We need the upper body half of a folding toy quadcopter: 200,000 a year, dry use. Datum: floor under centre, nose −y, mm. It meets the hull at z 18, with screws at (±18,−18), and the canopy at z 29, whose 3.8 bosses end at z 27.6, at (±8,−50) and (±10,50). Hinges: (±48,±57.5). Each arm's eye, 9 wide, bore 4.8, top z 23.4, turns 132° inward from 30° off the cross axis; 10 N acts 38.5 out. Motor leads rise beside the bore. A detent leaf, z 16–23, has its 3 mm eye 15.1 inboard, 4.4 to the folding side. Flight board: top z 24.4, 1.7 screws at (±15,10) and (±15,26), 2.6 N finger push. Barometer foam at (6.9,29) is pressed to z 26.5. Lamps of 3 mm look 45° out at (±26.3,−69.4), z 23.6. Camera pegs (top z 12.9, y −67.3, free of their friction rings from x ±10.25 to ±11.9) stay down; the camera between them tilts down from level, where its top is z 17.5 and must stop. The sliding battery's top is z 11.7, but two ribs along it at x ±9.5 rise to z 13.9, and its rear wall, from y 63.4, to z 17.8.

The lamps look sideways, so this ABS moulding needs two slides, one for each lamp pocket. All else opens up or down.

At each hinge an upper jaw at z 23.55 carries a post, 4.6 at its end, on which the arm turns, and which takes a screw from below. A ridge above the stub leaves room for the leads, which pass round the post in a groove. The 385 N·mm from the push lands on a solid corner with a web into the jaw. The leaf gets a peg and a rib to bend over.

The board hangs on four bosses, with gussets that carry the finger's push to the side walls. Cups take the canopy's bosses, and a small closed cup presses the foam. Tongues end 0.1 above the camera's pegs. Two ramps at the tail lead the battery down and leave 0.2 above it.

The model, in build123d:

```python
"""Upper shell."""

from math import copysign, cos, radians, sin, tan
from build123d import *

WALL = 1.0
DRAFT = 1.0
BORE_DRAFT = 0.6  # on ribs, bosses and in bores
SEAM_Z = 18  # hull to upper shell
DECK_Z = 29  # upper shell to canopy
PIVOT_X, PIVOT_Y = 48, 57.5
ARM_ANGLE = 30  # open, from the cross axis
FOLD = 132
CORNERS = {"front left": (1, -1), "front right": (-1, -1), "rear left": (1, 1), "rear right": (-1, 1)}
CAMERA_Y, CAMERA_Z = -67.3, 11.3
CANOPY_SCREWS = [(s * x, y) for x, y in ((8, -50), (10, 50)) for s in (1, -1)]
CUP_Z = 27.6  # the canopy's bosses stand in cups of the upper shell
TAIL_Y, NOSE_JOINT_Y = 64.5, -61
SIDE_AT_SEAM = [(25.2, NOSE_JOINT_Y), (25.5, -45), (25.5, 0), (24.8, 32), (22.5, 52), (17.5, TAIL_Y)]
SIDE_AT_DECK = [(22.2, NOSE_JOINT_Y), (22.2, -45), (22.2, 0), (22.4, 32), (22, 52), (17.2, 64.2)]
RIB_T = 1.3  # ramps of the battery bay
NOSE_AT_SEAM = [(0, -74), (20.3, -73.6), (27, -68.3), (28.4, -60.5), (21, -56.5)]
NOSE_AT_DECK = [(0, -81.6), (19.8, -79.8), (26.4, -71.2), (29, -66), (21, -58.5)]
EYE_AT, EYE_ANGLE, EYE_DEPTH, EYE_BACK = (24.2, -71.5), -45, 5.2, 1.4
EYE_WINDOW = [(-2.6, 19.1), (6.8, 19.1), (7.5, 21.5), (5.6, 27.9), (-6.4, 27.9)]  # along the cheek, z
EYE_FRAME, EYE_STEP = 0.6, 0.5  # the sunk frame round each eye
LAMP_AT, LAMP_COLLAR_D, LAMP_COLLAR_H = (3, 23.6), 5.2, 1.2
NOSE_WELL = [(SEAM_Z + WALL, -73.4, (14.7, -73.1)), (DECK_Z + 1, -81, (19.7, -79.2))]  # z, y of the front, corner beside the eye
DECK_WINDOWS = [(12, 2, 45), (13.5, -43, -5), (11, 54.5, 61), (18.5, -31, -22.5), (18.5, -13.5, -5), (18.5, 13.5, 22.5), (3.5, -54.5, -45.5)]  # half width, from y, to y: clear of the stubs' roots
BODY_SCREWS = [(s * 18, -18) for s in (1, -1)]
SCREW_SEAT_Z, SPIGOT_Z = 16, 17
BOSS_D = 3.8
PILOT_D, CLEAR_D = 1.3, 1.9
STUB = [(-36, 8.1), (3, 7), (5.5, 5.4)]  # x, half width
STUB_LOW_Z, STUB_HIGH_Z, STUB_BEVEL = 13, 25.2, 1.1
RIDGE = [(-36, 6.3, 2.9, 28.95), (2.2, 4.4, 2.3, 28.4), (5, 4.1, 3.6, 25.3)]  # x, half width of foot and top, z of top
JAW_HIGH_Z = 23.55
WINDOW_X = -16.5
POST_D = 4.6
POST_Z = 17.2
STOP_HIGH_X = 0.5
STOP_WEB = (-2, -2.5)
LEAD_GROOVE = [(JAW_HIGH_Z - 0.5, 3.85), (24.4, 3.75), (25.5, 3.05)]  # z, outer radius of the leads' way round the post
DETENT_ANGLE = 180 + FOLD / 2  # the two notches lie mirrored, so that one arm serves all four corners
NOTCH_DEPTH = 0.85
NOTCH_RAMP = 52
LEAF_T = 0.3
LEAF_H = 7
LEAF_Z = 16
LEAF_BEND_R = 1.2
LEAF_PEG_D = 3
LEAF_BENDS = [(0.6, 2 * NOTCH_RAMP, LEAF_BEND_R), (0.4, -NOTCH_RAMP - 4, LEAF_BEND_R), (8, -5, LEAF_BEND_R), (5.3, -270, LEAF_PEG_D / 2)]  # flat before it, angle, inner radius: nose, neck, knee and eye
BEAM_W = 9
CAMERA_H = 12.4
PEG_D = 3.1
PEG_END_X = 11.9
PEG_PLAY = 0.1
CHEEK_X = 10.25
PACK_W = 27.6
PACK_Z = 1.1
PACK_H = 10.6
PACK_PLAY = 0.2
RAMP_X, RAMP_Y, RAMP_FLAT = 12.4, 52, 3  # two ribs of the upper shell lead the pack down from the mouth's top
BOARD_T = 0.8
BOARD_Y = 18
BOARD_Z = 23.6
BOARD_SCREWS = [(s * 15, y) for y in (-8, 8) for s in (1, -1)]  # from the board's middle
BAROMETER_AT = (6.9, 11)
FOAM_WINDOW_D = 4
FOAM_T = 3
FOAM_SQUEEZE = 0.9


def lean(height, draft=DRAFT):
    return abs(height) * tan(radians(draft))


def inset(points, by):
    """An anticlockwise outline, moved inward."""
    moved = []
    for before, here, after in zip([points[-1], *points[:-1]], points, [*points[1:], points[0]]):
        a, b = (Vector(*here) - Vector(*before)).normalized(), (Vector(*after) - Vector(*here)).normalized()
        k = by / (1 + a.dot(b))
        moved.append((here[0] - k * (a.Y + b.Y), here[1] + k * (a.X + b.X)))
    return moved


def about_y(half):
    """The whole outline from its +x half, given with y rising."""
    return [*half, *[(-x, y) for x, y in reversed(half) if x]]


def about_x(half):
    """The whole outline from its +y half, given with x rising."""
    return [*[(x, -y) for x, y in half], *reversed(half)]


def oblong(x0, x1, y0, y1):
    (x0, x1), (y0, y1) = sorted((x0, x1)), sorted((y0, y1))
    return [(x0, y0), (x1, y0), (x1, y1), (x0, y1)]


def wire_at(points, z, radius=0, count=None):
    """With a count, only so many corners are rounded, the foremost first."""
    wire = Wire.make_polygon([(x, y, z) for x, y in points])
    return Face(wire).fillet_2d(radius, wire.vertices().sort_by(Axis.Y)[:count]).outer_wire() if radius else wire


def stack(*levels):
    """A faceted solid through outlines (z, points), (z, points, corner radius) or (z, points, corner radius, count)."""
    return Solid.make_loft([wire_at(points, z, *radius) for z, points, *radius in sorted(levels, key=lambda level: level[0])], ruled=True)


def prism(points, z0, z1, draft=BORE_DRAFT, radius=0):
    """An outline drawn from z0 to z1, narrowing by its draft."""
    by = lean(z1 - z0, draft)
    return stack((z0, points, radius), (z1, inset(points, by), radius and radius - by))


def peg(at, d, z0, z1, draft=BORE_DRAFT):
    """A round boss or core pin of diameter d at z0, narrowing towards z1."""
    plane = Plane((*at, z0), x_dir=(1, 0, 0), z_dir=(0, 0, 1 if z1 > z0 else -1))
    return Solid.make_cone(d / 2, d / 2 - lean(z1 - z0, draft), abs(z1 - z0), plane) if draft else Solid.make_cylinder(d / 2, abs(z1 - z0), plane)


def pointed(at, d, z0, z1, point=0.3, draft=0):
    """A peg whose end has a lead-in; with a negative point, a hole whose mouth at z1 has one."""
    way = 1 if z1 > z0 else -1
    r = d / 2 - lean(z1 - z0, draft)
    profile = [(0, 0, z0), (d / 2, 0, z0), (r, 0, z1 - way * abs(point)), (r - point, 0, z1), (0, 0, z1)]
    return Solid.revolve(Face(Wire.make_polygon(profile)), 360, Axis.Z).moved(Location((*at, 0)))


def polar(r, angle):
    return r * cos(radians(angle)), r * sin(radians(angle))


def arm_angle(sx, sy):
    return sy * ARM_ANGLE if sx > 0 else 180 - sy * ARM_ANGLE


def arm_place(sx, sy):
    return Location((sx * PIVOT_X, sy * PIVOT_Y, 0), (0, 0, arm_angle(sx, sy)))


def at_stubs(*solids):
    """Copies on all four stubs, each with its +y towards the middle of the body."""
    return [(s if sx * sy < 0 else s.mirror(Plane.XZ)).moved(arm_place(sx, sy)) for sx, sy in CORNERS.values() for s in solids]


def both_sides(*solids):
    return [copy for s in solids for copy in (s, s.mirror(Plane.YZ))]


def leaf_arcs():
    """Each bend of the detent leaf as its centre, the heading into it, its angle and its middle radius. The nose lies in the notch, on -y."""
    heading, r = 180 - NOTCH_RAMP, LEAF_BEND_R + LEAF_T / 2
    at = Vector(0, NOTCH_DEPTH - BEAM_W / 2 - LEAF_NOSE_R) + Vector(polar(r, heading - 90)) - Vector(polar(LEAF_BENDS[0][0], heading))
    arcs = []
    for flat, angle, inner in LEAF_BENDS:
        r, side = inner + LEAF_T / 2, copysign(90, angle)
        centre = at + Vector(polar(flat, heading)) + Vector(polar(r, heading + side))
        arcs.append((centre, heading, angle, r))
        heading += angle
        at = centre - Vector(polar(r, heading + side))
    return arcs


LEAF_NOSE_R = LEAF_BEND_R + LEAF_T
LEAF_FRAME = Location((0, 0, 0), (0, 0, DETENT_ANGLE - 270))
LEAF_PEG = tuple((LEAF_FRAME * Location(leaf_arcs()[-1][0])).position)[:2]
BOARD_SCREW_PLACES = [(x, BOARD_Y + y) for x, y in BOARD_SCREWS]


def stub_outline(wall=0):
    return inset(about_x(STUB), wall)


STOP_Y = -BEAM_W / 2 - 0.02


def stub_window(z0, z1):
    """The opening between the jaws."""
    return prism([(2.5, STOP_Y), (9, STOP_Y), (9, 10), (WINDOW_X, 10), (WINDOW_X, 5), (0, 0)], z0, z1, 0)


def open_stop(start_x, root_z, jaw_z):
    """One shell's half of the solid corner against which the open arm lies, and the web that ties its root into the jaw."""
    outline = lambda x, y: [(x, -6.5), (3, -6.5), (5, -5.2), (5, y), (x, y)]
    return prism(outline(start_x, STOP_Y), root_z, SEAM_Z, 0), prism(outline(*STOP_WEB), root_z, jaw_z, 0)


def knee_place():
    """On the back of the leaf's knee, with +y through the leaf."""
    centre, heading, angle, r = leaf_arcs()[2]
    middle = heading + angle / 2
    return LEAF_FRAME * Location(centre + Vector(polar(r + LEAF_T / 2, middle + 90)), (0, 0, middle - 180))


def fulcrum():
    """The rib over which the detent leaf bends; its foot is a ramp, which loads the leaf as it is pushed in."""
    levels = ((LEAF_Z + 0.1, 0.5, -3, -0.6), (LEAF_Z + 1.3, 0.52, -5, -0.04), (SEAM_Z + 1.2, 0.55, -9, -0.02), (DECK_Z, 0.66, -9.2, 0.08))
    return stack(*[(z, oblong(-w, w, back, front)) for z, w, back, front in levels]).moved(knee_place())


def lead_groove():
    """The way of the motor leads, from the arm's keyhole round the post into the ridge."""
    return stack(*[(z, [(0, 0), *[polar(r, a) for a in (-30, 0, 25, 50, 75)], (-6, r * sin(radians(75))), (-6, 0.9 + lean(z - JAW_HIGH_Z)), (-1, 0.9 + lean(z - JAW_HIGH_Z))]) for z, r in LEAD_GROOVE])


def ridge(wall=0):
    rows = [(-36, *RIDGE[0][1:]), (RIDGE[1][0] - 0.4 * wall, *RIDGE[1][1:]), (RIDGE[2][0] - 1.5 * wall, *RIDGE[2][1:])]
    sections = []
    for x, foot, top, z in rows:
        low, high = STUB_HIGH_Z - 0.4 - 1.2 * wall, z - wall * (z > STUB_HIGH_Z + 1) - 0.4 * wall * (z <= STUB_HIGH_Z + 1)
        sections.append(Wire.make_polygon([(x, y, h) for y, h in about_y([(foot + 0.2 - 0.6 * wall, low), (top - 0.6 * wall, high)])]))
    return Solid.make_loft(sections, ruled=True)


def deck_body(wall=0):
    """The upper shell's skin without the nose, or with a wall the rooms in it."""
    past = 0.5 * bool(wall)
    low, high = [[(x, y + (wall and -wall) * (y == NOSE_JOINT_Y)) for x, y in half] for half in (SIDE_AT_SEAM, SIDE_AT_DECK)]
    high = [(b[0] + (a[0] - b[0]) * wall / (DECK_Z - SEAM_Z), b[1]) for a, b in zip(low, high)]
    trunk = stack((SEAM_Z - past, inset(about_y(low), 0.9 * wall)), (DECK_Z - wall, inset(about_y(high), 1.05 * wall)))
    bevel = [(x, y - STUB_BEVEL + 0.5) for x, y in STUB]
    shoulder = [(STUB_HIGH_Z - STUB_BEVEL - 0.4 * wall, stub_outline(wall + 0.1)), (STUB_HIGH_Z - wall, inset(about_x(bevel), 0.6 + 0.4 * wall))]
    return [trunk, *at_stubs(stack((SEAM_Z - past, stub_outline(wall)), *shoulder), ridge(wall))]


def nose_block(by=0):
    return stack((SEAM_Z, inset(about_y(NOSE_AT_SEAM), by)), (DECK_Z, inset(about_y(NOSE_AT_DECK), by)))


def eye_plane(depth):
    """Square to the +x lamp, so far behind the cheek; its z points outward and its y up."""
    out = polar(1, EYE_ANGLE)
    return Plane((EYE_AT[0] - depth * out[0], EYE_AT[1] - depth * out[1], 0), x_dir=(-out[1], out[0], 0), z_dir=(*out, 0))


def eye_pocket(reach=12):
    """The pocket and lamp hole of the +x eye, which a slide forms."""
    place = eye_plane(EYE_DEPTH).location
    pocket = prism(inset(EYE_WINDOW, EYE_FRAME), 0, reach, -2, 1.2).cut(peg(LAMP_AT, LAMP_COLLAR_D, -0.5, LAMP_COLLAR_H, 5)).fuse(peg(LAMP_AT, 3.1, LAMP_COLLAR_H + 0.5, -EYE_BACK - 0.3, 0))
    frame = prism(EYE_WINDOW, 0, reach, -2, 1.2 + EYE_FRAME).moved(place).cut(nose_block(EYE_STEP))
    return pocket.moved(place).fuse(frame)


def nose_well():
    """The room behind the nose, open under the canopy."""
    levels = []
    for z, front, wing in NOSE_WELL:
        taper = (z - LAMP_AT[1]) * tan(radians(BORE_DRAFT))
        back = eye_plane(EYE_DEPTH + EYE_BACK - taper)
        notch, corner = [tuple(back.from_local_coords((along, 0)))[:2] for along in (2 * taper - 7.6, 5.7 + taper)]
        levels.append((z, about_y([(0, front), wing, notch, corner, (corner[0] - 3.8, -57.5 + lean(z - SEAM_Z, 3))])))
    return stack(*levels)


def stub_fittings():
    """The upper jaw with its post, and the leaf's peg, with the rib that it seats on, and fulcrum; all run up into the ridge."""
    x, y = LEAF_PEG
    jaw = prism(oblong(-4.1, 4.8, -4.3, 4.3), DECK_Z, JAW_HIGH_Z, DRAFT)
    post = pointed((0, 0), POST_D + 2 * lean(DECK_Z - POST_Z, BORE_DRAFT), DECK_Z, POST_Z, 0.3, BORE_DRAFT)
    leaf_peg = pointed(LEAF_PEG, LEAF_PEG_D + 2 * lean(DECK_Z - LEAF_Z - LEAF_H, BORE_DRAFT), DECK_Z, STUB_LOW_Z + WALL + 0.3, 0.4, BORE_DRAFT)
    seat = prism(oblong(x - 2.4, x + 2.4, y - 0.6, y + 0.6), DECK_Z, LEAF_Z + LEAF_H + 0.1)
    within = ridge(WALL / 2).fuse(prism(stub_outline(0.6), STUB_LOW_Z, STUB_HIGH_Z - WALL * 0.7, 0))
    return [[piece for solid in solids for piece in solid.intersect(within).solids()] for solids in ([jaw, fulcrum(), seat], [post, leaf_peg])]


def pack_ramps():
    """They lead the pack from the mouth's top down on to the floor, and hold its tail there."""
    low, end = PACK_TOP_Z + PACK_PLAY, CAP_Y - 0.3
    with BuildPart() as ramp:
        with BuildSketch(Plane.YZ):
            Polygon((RAMP_Y - 1, low), (RAMP_Y + RAMP_FLAT, low), (end, SEAM_Z + 0.1), (TAIL_Y, SEAM_Z + 0.1), (TAIL_Y, DECK_Z), (RAMP_Y - 1, DECK_Z), align=None)
        extrude(amount=BAY_X)
        add(prism(oblong(RAMP_X - RIB_T / 2, RAMP_X + RIB_T / 2, RAMP_Y, TAIL_Y - 0.45), DECK_Z - WALL / 2, low - 1), mode=Mode.INTERSECT)
    return both_sides(ramp.part)


FOAM_AT, FOAM_TOP_Z = (BAROMETER_AT[0], BOARD_Y + BAROMETER_AT[1]), BOARD_Z + BOARD_T + FOAM_T - FOAM_SQUEEZE


def foam_cup(wall=0):
    """It presses on the barometer's foam and closes its window; with a wall, the hollow in it."""
    return peg(FOAM_AT, FOAM_WINDOW_D + 3 - 2 * wall, FOAM_TOP_Z + wall, DECK_Z - WALL / 2 + wall, -5)


PACK_TOP_Z = PACK_Z + PACK_H
BAY_X = PACK_W / 2 + PACK_PLAY
CAP_Y = TAIL_Y - 1.1  # the tray's rear wall rises to close the hull's mouth

under_deck = DECK_Z - WALL / 2
with BuildPart() as shell:
    add([*deck_body(), nose_block()])
    add(deck_body(WALL), mode=Mode.SUBTRACT)
    add(nose_well(), mode=Mode.SUBTRACT)
    add(both_sides(eye_pocket()), mode=Mode.SUBTRACT)
    add(at_stubs(stub_window(SEAM_Z - 1, JAW_HIGH_Z)), mode=Mode.SUBTRACT)
    # each arm's jaw and post, with the leads' way round it
    ribs, posts = stub_fittings()
    add(at_stubs(*ribs, *open_stop(STOP_HIGH_X, STUB_HIGH_Z - WALL * 0.7, JAW_HIGH_Z)))
    add(at_stubs(lead_groove()), mode=Mode.SUBTRACT)
    add(at_stubs(*posts))
    add(at_stubs(pointed((0, 0), PILOT_D - 0.15, RIDGE[1][3] - 1.4, POST_Z, -0.25, -BORE_DRAFT)), mode=Mode.SUBTRACT)
    # bosses for the hull's and the board's screws, cups for the canopy's
    add([pointed(at, BOSS_D + 0.2, under_deck, SPIGOT_Z, 0.3, BORE_DRAFT) for at in BODY_SCREWS])
    add([pointed(at, PILOT_D - 0.1, SCREW_SEAT_Z + 6.6, SPIGOT_Z, -0.25, -DRAFT) for at in BODY_SCREWS], mode=Mode.SUBTRACT)
    add([peg(at, BOSS_D, BOARD_Z + BOARD_T, under_deck, -BORE_DRAFT) for at in BOARD_SCREW_PLACES])
    gussets = [prism(oblong(x, 2 * x, y - 0.65, y + 0.65), under_deck, BOARD_Z + BOARD_T + 0.2, DRAFT) for x, y in BOARD_SCREW_PLACES]  # they take a finger's push on the button to the side walls
    add([piece for gusset in gussets for piece in gusset.intersect(deck_body(WALL / 2)[0]).solids()])
    add([pointed(at, PILOT_D, DECK_Z + 1, BOARD_Z + BOARD_T, -0.3) for at in BOARD_SCREW_PLACES], mode=Mode.SUBTRACT)
    add([peg(at, BOSS_D + 2.2, under_deck, CUP_Z - WALL) for at in CANOPY_SCREWS])
    add([s for at in CANOPY_SCREWS for s in (pointed(at, BOSS_D + 0.2, CUP_Z, DECK_Z, -0.3), peg(at, CLEAR_D, CUP_Z - 2, DECK_Z, 0))], mode=Mode.SUBTRACT)
    add([prism(oblong(-w, w, y0, y1), DECK_Z - 2, DECK_Z + 1, 0, min(6, w - 0.5, (y1 - y0) / 2 - 0.5)) for w, y0, y1 in DECK_WINDOWS], mode=Mode.SUBTRACT)
    add([*pack_ramps(), foam_cup(), prism(oblong(FOAM_AT[0] - 4, DECK_WINDOWS[0][0] + 1, FOAM_AT[1] - 4, FOAM_AT[1] + 4), DECK_Z - WALL, DECK_Z, 0, 0.9)])
    add(foam_cup(WALL), mode=Mode.SUBTRACT)
    # tongues keep the camera's pegs down; the pad stops it level
    add(both_sides(prism(oblong(CHEEK_X + 0.2, PEG_END_X, CAMERA_Y - 1.4, CAMERA_Y + 1.4), SEAM_Z + 0.2, CAMERA_Z + PEG_D / 2 + PEG_PLAY)))
    add(prism(oblong(-3, 3, CAMERA_Y - 6, CAMERA_Y - 4.5), SEAM_Z + 0.2, CAMERA_Z + CAMERA_H / 2 - 0.02, 0))

result = shell.part
```
